Where the lead leaves a servo's case we need a part that keeps dirt out and stops a tug from reaching the soldered joints.

The lead is a flat ribbon of three cores, each 1.2 mm, so 3.6 × 1.2 mm. It crosses a 1.2 mm end wall through a notch 5.6 wide and 2.4 high, centred on the ribbon. The notch is split across its height between two case pieces, so the part can be laid in before they close. Inside, the lower piece has a slot 7.6 wide and 1.2 long against the wall, with its floor level with the notch's. The circuit board's edge is 2.9 mm in from the wall's outer face.

Outside, stay within 1.8 mm above the ribbon's middle and 2 mm below it, or the servo won't pass into its tray. Fuel, oil and mud are normal. We use 60,000 a year.

Oil points to nitrile rubber, moulded with a side core for the ribbon's slot. The nitromethane in model fuel can swell it, so its life in fuel mist is to be tested. The neck is 2.6 mm high in a 2.4 mm notch, and the slot is 1.0 mm high for a 1.2 mm ribbon, so closing the case squeezes rubber against both.

Squeeze alone lets a ribbon creep. Two round ribs cross the slot right under the wall, where the case backs them, and narrow it to 0.7 mm.

A flange on each side of the wall, 7.4 mm wide and 1 mm thick, keeps the grommet from being pulled through. The inner one is flush with the notch's floor, because its seat is, so it gains its hold by standing 0.8 mm above the notch. The outer one reaches 1.7 mm above and below the ribbon's middle, inside the limit. Beyond it a tapered nose, 2 mm long, supports the ribbon where it bends.

The model, in build123d:

```python
"""Grommet. Strain relief; x = 0 is the outside of the end wall"""

from build123d import *

WALL = 1.2
WIRE_D = 1.2
NECK_W, NECK_H, SQUEEZE = 5.6, 2.4, 0.1  # the rubber is squeezed so far at the case and at the ribbon, 25% in all
SLOT_W = 3 * WIRE_D
SLOT_H = WIRE_D - 2 * SQUEEZE
PINCH, PINCH_R = 0.15, 0.5  # two ribs in the slot, under the case's wall, bite so much deeper into the ribbon
FLANGE_W, FLANGE_H, FLANGE_T, INNER_FLANGE_RISE, NOSE_L = 7.4, 3.4, 1, 0.8, 2

with BuildPart() as grommet:
    with BuildSketch(Plane.YZ):
        Rectangle(NECK_W, NECK_H + 2 * SQUEEZE)
    extrude(amount=-WALL)
    with BuildSketch(Plane.YZ.offset(-WALL)):
        with Locations((0, INNER_FLANGE_RISE / 2)):
            RectangleRounded(FLANGE_W, NECK_H + INNER_FLANGE_RISE, 0.5)
    extrude(amount=-FLANGE_T)
    with BuildSketch(Plane.YZ):
        RectangleRounded(FLANGE_W, FLANGE_H, 0.8)
    extrude(amount=FLANGE_T)
    with BuildSketch(Plane.YZ.offset(FLANGE_T)):
        RectangleRounded(NECK_W + 0.6, NECK_H + 0.6, 1.2)
    extrude(amount=NOSE_L, taper=8)
    with BuildSketch(Plane.YZ):
        SlotOverall(SLOT_W, SLOT_H)
    extrude(amount=FLANGE_T + NOSE_L, both=True, mode=Mode.SUBTRACT)
    with BuildSketch(Plane.XZ):
        with Locations(*[(-WALL / 2, j * (SLOT_H / 2 - PINCH + PINCH_R)) for j in (-1, 1)]):
            Circle(PINCH_R)
        Rectangle(2 * WALL, NECK_H, mode=Mode.INTERSECT)
    extrude(amount=SLOT_W / 2 + SQUEEZE, both=True)

result = grommet.part
```
